- Takes torque from a first-stage carrier and drives three planets in a robot joint. Rear end is z = 0.
- The carrier's hub grips it from z = 0 to 3.3 and brings 3.4 N m at peak, in both directions.
- A ball bearing of 6 mm bore sits at z = 3.3 to 5.8.
- Planets: 36 teeth, module 0.5, pressure angle 25°, z = 6.05 to 13.05, 12 mm off the axis. Each mesh carries 375 N.
- A ball bearing of 5 mm bore sits at z = 13.3 to 16.3.
- Another shaft ends 0.25 mm behind z = 0.
- The ratio to the 84-tooth ring is 8:1, with the ring standing and the planet carrier as output.
- Up to 416 rpm, greased. 3,000 a year.

An 8:1 ratio with an 84-tooth ring means 12 teeth, so the root is only 4.75 mm across. There is no room for a key or a separate hub.

I hob the teeth through the whole 16 mm length and grind their tops down where other pieces sit. At the rear, 6.005 mm serves as both the carrier's spline and the bearing seat. At the front, 5.005 mm fits the second bearing. Only z = 5.8 to 13.2 keeps full teeth, and their ends are shoulders for the bearings.

The material is 16MnCr5 with a 0.15 mm case, as contact stress reaches about 1,500 MPa at peak. The core sees 160 MPa in torsion (16 × 3,375 / (π × 4.75³)). The spline's flanks stay under 80 MPa. Tooth thickness is reduced by 0.01 mm for play. The front end has a small centre hole.

CAD program (build123d, mm):

```python
"""Second sun gear. Toothed from end to end: the ground-down teeth are its journals and the first carrier's spline."""

from math import acos, cos, degrees, pi, radians, sin, tan
from build123d import *

SEAT = 0.005  # interference of a bearing ring that shoulders hold as well
EDGE = 0.2
LEAD = 0.3
DRILL_POINT = 140
LENGTH = 56.5
CROSS_ROLLER = (35, 46, 5, 40.2)
PILOT_BEARING = (5, 10, 3, 6.4)
SUN_BEARING = (6, 10, 2.5, 7.2)
PLANET_BEARING = (3, 7, 2, 4.3)
M2 = 0.5
ANGLE2 = 25
SUN2 = 12
FACE2 = 7
FACE1 = 2 * PLANET_BEARING[2]
THINNING2 = 0.01
WASHER_T = 0.15
END_PLAY = 0.1
SIDE_ROOM = WASHER_T + END_PLAY
ROOM2, ROOM1 = (face + 2 * SIDE_ROOM for face in (FACE2, FACE1))
RETAINER_T = 3
SHOULDER_T = 0.8
Z_RETAINER = LENGTH - RETAINER_T
Z_BEARING = Z_RETAINER - CROSS_ROLLER[2]
Z_FLANGE = Z_BEARING - SHOULDER_T
CARRIER2_T = 3
CARRIER1_T = 2.5
CARRIER_GAP = 0.3
CENTRE_D = 1
CENTRE_DEPTH = 1.5
SUN2_SHORT = 0.2
Z_STAGE2 = Z_FLANGE - ROOM2
Z_CARRIER2 = Z_STAGE2 - CARRIER2_T
Z_CARRIER1 = Z_CARRIER2 - CARRIER_GAP - CARRIER1_T


def polar(radius, angle):
    return radius * cos(radians(angle)), radius * sin(radians(angle))


def spaced(count):
    return [360 * k / count for k in range(count)]


def tip_d(module, teeth):
    return module * (teeth + 2)


def chamfered(corners):
    """The points (radius, z) of a turned outline, with its chamfers."""
    points = [Vector(corner[0] / 2, corner[1]) for corner in corners]
    outline = []
    for k, (corner, point) in enumerate(zip(corners, points)):
        neighbours = (points[k - 1], points[(k + 1) % len(points)])
        outline += [point + (other - point).normalized() * corner[2] for other in neighbours] if len(corner) > 2 else [point]
    return [(point.X, point.Y) for point in outline]


def half_section(corners):
    with BuildSketch(Plane.XZ) as section:
        Polygon(*chamfered(corners), align=None)
    return section.sketch


def point_length(diameter):
    return diameter / 2 / tan(radians(DRILL_POINT / 2))


def gear_outline(module, teeth, pressure_angle, thinning, tip=None, root=None):
    """Involute teeth, the first one on +x. With a negative thinning it is the hole of a ring gear."""
    pitch_r = module * teeth / 2
    base_r = pitch_r * cos(radians(pressure_angle))
    tip_r = tip / 2 if tip else pitch_r + module
    root_r = root / 2 if root else pitch_r - 1.25 * module
    start_r = max(base_r, root_r)

    def involute(radius):
        roll = acos(min(1, base_r / radius))
        return tan(roll) - roll

    def half(radius):
        return degrees((pi * module / 2 - thinning) / (2 * pitch_r) + involute(pitch_r) - involute(radius))

    radii = [start_r + (tip_r - start_r) * (k / 4) ** 1.5 for k in range(5)]
    step, foot = 360 / teeth, half(start_r)
    with BuildLine() as tooth:
        for side in (-1, 1):
            Spline(*[polar(r, side * half(r)) for r in radii])
            if root_r < base_r:
                Line(polar(root_r, side * foot), polar(base_r, side * foot))
        CenterArc((0, 0), tip_r, -half(tip_r), 2 * half(tip_r))
        CenterArc((0, 0), root_r, foot, step - 2 * foot)
    with BuildSketch() as gear:
        make_face([edge.rotate(Axis.Z, angle) for angle in spaced(teeth) for edge in tooth.edges()])
    return gear.sketch


SUN2_START = Z_STAGE2 - Z_CARRIER1
SUN2_END = SUN2_START + ROOM2 - END_PLAY
SUN2_L = SUN2_END + PILOT_BEARING[2] - SUN2_SHORT
SUN2_PROFILE = [(0, 0), (SUN_BEARING[0] + SEAT, 0, LEAD), (SUN_BEARING[0] + SEAT, SUN2_START), (tip_d(M2, SUN2), SUN2_START), (tip_d(M2, SUN2), SUN2_END, LEAD),
                (PILOT_BEARING[0] + SEAT, SUN2_END), (PILOT_BEARING[0] + SEAT, SUN2_L, EDGE / 2), (CENTRE_D, SUN2_L),
                (CENTRE_D, SUN2_L - CENTRE_DEPTH), (0, SUN2_L - CENTRE_DEPTH - point_length(CENTRE_D))]
profile = SUN2_PROFILE
outline = gear_outline(M2, SUN2, ANGLE2, THINNING2)
start = 0
length = SUN2_L

with BuildPart() as gear:
    revolve(half_section(profile), Axis.Z)
    with BuildSketch(Plane.XY.offset(start)):
        Circle(max(corner[0] for corner in profile))
        add(outline, mode=Mode.SUBTRACT)
    extrude(amount=length, mode=Mode.SUBTRACT)

result = gear.part
```
